This slide carries a 6 kg dispensing head up and down over 70 mm; 120 a year. Take x from the screw's axis, y back from the front plate's seat, z from 47.5 mm below the guide blocks' centres, with the slide at the top of its stroke. Two guide blocks bear at y = 44, with M3 threads at x = ±32 and ±52, z = 37.5 and 57.5. The ball nut, on y = 24, has a 22 × 27 mm barrel below z = 31 and a flange 42 × 30 × 8 above it, with M4 at x = ±13.9, y = 16 and 32. The front plate takes M5 at x = ±42, z = 10 and 47.5. Buffers 10 mm long, on M4 studs at x = ±6.5, y = 50, must meet stops at z = 53 and −57, 4 mm past each end. Switch targets are M4 screws behind at (21, 9) and (−21, 30). A fixed bearing block, 40 mm wide, fills the middle above z = 53.

The bearing block hangs where the slide has to rise. A notch 52 mm wide, open above z = 39, lets the slide's shoulders pass it with 6 mm on each side, so the guide blocks can sit high without a longer head.

The body is 116 × 44 × 70 mm of 6061-T6, milled and black anodised. The nut's barrel lies in a 22 mm bore, and its flange in a pocket 8 mm deep, level with the notch's floor.

A lug 26 mm wide stands out behind, from z = 27 to 39. It carries two buffers up and two down, so an overrun strikes the lug and never the guide blocks. With 10 mm buffers, its 12 mm thickness gives the 4 mm of overtravel at both ends.

The guide blocks' M3 screws would be very long through 44 mm. Their heads are sunk 27 mm, which leaves a grip of 17 for 20 mm screws.

CAD program (FreeCAD, mm):

```python
"""Z slide."""

import FreeCAD as App
import Part
from FreeCAD import Vector

UP = Vector(0, 0, 1)
FRONT = Vector(0, -1, 0)
BACK = Vector(0, 1, 0)


def grid(us, vs):
    return [(u, v) for u in us for v in vs]


def both(size):
    return (-size, size)


def moved(points, by):
    return [(u + by[0], v + by[1]) for u, v in points]


THREAD = {4: (0.7, 3.3), 5: (0.8, 4.2)}
CLEAR = {3: 3.4}
SINK = {3: 6.5}
LEAD_IN = 0.5
GUIDE_BLOCK_H, GUIDE_ACROSS, GUIDE_ALONG = 13, 20, 20
NUT_D, FLANGE_T, NUT_SCREWS = 22, 8, grid(both(13.9), both(8))
AXIS_H = 32
Z_OVERTRAVEL = 4
SENSOR_EYE = 15
RAM_Y = 530
Z_STROKE, NOSE_T, NOSE_Z = 70, 12, (848, 1100)
NOSE_Y = RAM_Y - NOSE_T
Z_AXIS_Y = NOSE_Y - AXIS_H
Z_SUPPORT = 958
Z_RAIL_X, Z_BLOCK_Z, Z_RAIL_SEAT = both(42), 952.5, (14, 1)  # each rail lies against the inner wall of a groove in the fixed plate behind the slide
Z_BUFFER, Z_BUFFERS, LUG_W = (10, 10, 5), grid(both(6.5), [-6]), 26  # diameter, length and stud; two above and two below a lug on the slide
LUG_Z = (NOSE_Z[0] + Z_STROKE + Z_OVERTRAVEL + Z_BUFFER[1], Z_SUPPORT - Z_OVERTRAVEL - Z_BUFFER[1])
STOP_REACH = 11
Z_SENSORS = [(21, 934), (-21, 875)]
SLIDE_W, SLIDE_T, SLIDE_H, SLIDE_Z, SLIDE_GAP = 116, 44, 70, 905, GUIDE_BLOCK_H - Z_RAIL_SEAT[1]
SLIDE_Y, SLIDE_NOTCH, FLANGE_SEAT = NOSE_Y - SLIDE_GAP - SLIDE_T, (52, LUG_Z[1] - SLIDE_Z), (46, 40)
Z_NUT_Z = LUG_Z[1] - FLANGE_T
Z_BLOCK_SCREWS = [(x + dx, Z_BLOCK_Z - SLIDE_Z + dz) for x in Z_RAIL_X for dx, dz in grid(both(GUIDE_ACROSS / 2), both(GUIDE_ALONG / 2))]
FACE_SCREWS = grid(Z_RAIL_X, (10, Z_BLOCK_Z - SLIDE_Z))
FLAG_AT = 5  # from a flag's middle to its sensing face at the stroke's end: it covers the face 1.5 mm on, and still at the buffer
FLAGS = [(x, z - SENSOR_EYE - SLIDE_Z + down) for (x, z), down in zip(Z_SENSORS, (-FLAG_AT, Z_STROKE + FLAG_AT))]  # steel screw heads that the switches see


def xy(points, z):
    return [Vector(x, y, z) for x, y in points]


def xz(points, y):
    return [Vector(x, y, z) for x, z in points]


def block(width, y, z):
    """A box: its width is centred on x = 0, y and z are (from, to)."""
    return Part.makeBox(width, y[1] - y[0], z[1] - z[0], Vector(-width / 2, y[0], z[0]))


def drill(points, way, d, depth):
    """Holes in a face that looks along way."""
    return [Part.makeCylinder(d / 2, depth, p, way * -1) for p in points]


def funnel(points, way, d0, d1):
    """A 90 degree countersink or lead-in, from d0 down to d1."""
    return [Part.makeCone(d0 / 2, d1 / 2, (d0 - d1) / 2, p, way * -1) for p in points]


def tap(points, way, d, depth):
    """Blind threads, drilled three pitches deeper."""
    pitch, core = THREAD[d]
    return drill(points, way, d, depth) + drill(points, way, core, depth + 3 * pitch)


def counterbore(points, way, d, thickness, grip):
    return drill(points, way, CLEAR[d], thickness) + drill(points, way, SINK[d], thickness - grip)


def seat(points, way, d, depth):
    return drill(points, way, d, depth) + funnel(points, way, d + 2 * LEAD_IN, d)


axis, floor, lug = Z_AXIS_Y - SLIDE_Y, Z_NUT_Z - SLIDE_Z, [z - SLIDE_Z for z in LUG_Z]

part = block(SLIDE_W, (0, SLIDE_T), (0, SLIDE_H))
part = part.cut(block(SLIDE_NOTCH[0], (0, SLIDE_T), (SLIDE_NOTCH[1], SLIDE_H)))
part = part.fuse(block(LUG_W, (SLIDE_T, SLIDE_T + STOP_REACH), lug)).removeSplitter()

flange = block(FLANGE_SEAT[0], both(FLANGE_SEAT[1]), (floor, floor + FLANGE_T))
flange = flange.makeFillet(6, [e for e in flange.Edges if e.BoundBox.ZLength > FLANGE_T / 2])
part = part.cut(flange)

holes = seat([Vector(0, axis, floor)], UP, NUT_D, floor)
holes += tap(xy(moved(NUT_SCREWS, (0, axis)), floor), UP, 4, 9.5)
holes += drill(xy(moved(Z_BUFFERS, (0, NOSE_Y - SLIDE_Y)), lug[1]), UP, 4, lug[1] - lug[0])
holes += counterbore(xz(Z_BLOCK_SCREWS, 0), FRONT, 3, SLIDE_T, 17)
holes += tap(xz(FACE_SCREWS, 0), FRONT, 5, 12.5)
holes += tap(xz(FLAGS, SLIDE_T), BACK, 4, 7.5)
for hole in holes:
    part = part.cut(hole)

result = part.removeSplitter()
Part.show(result)
```
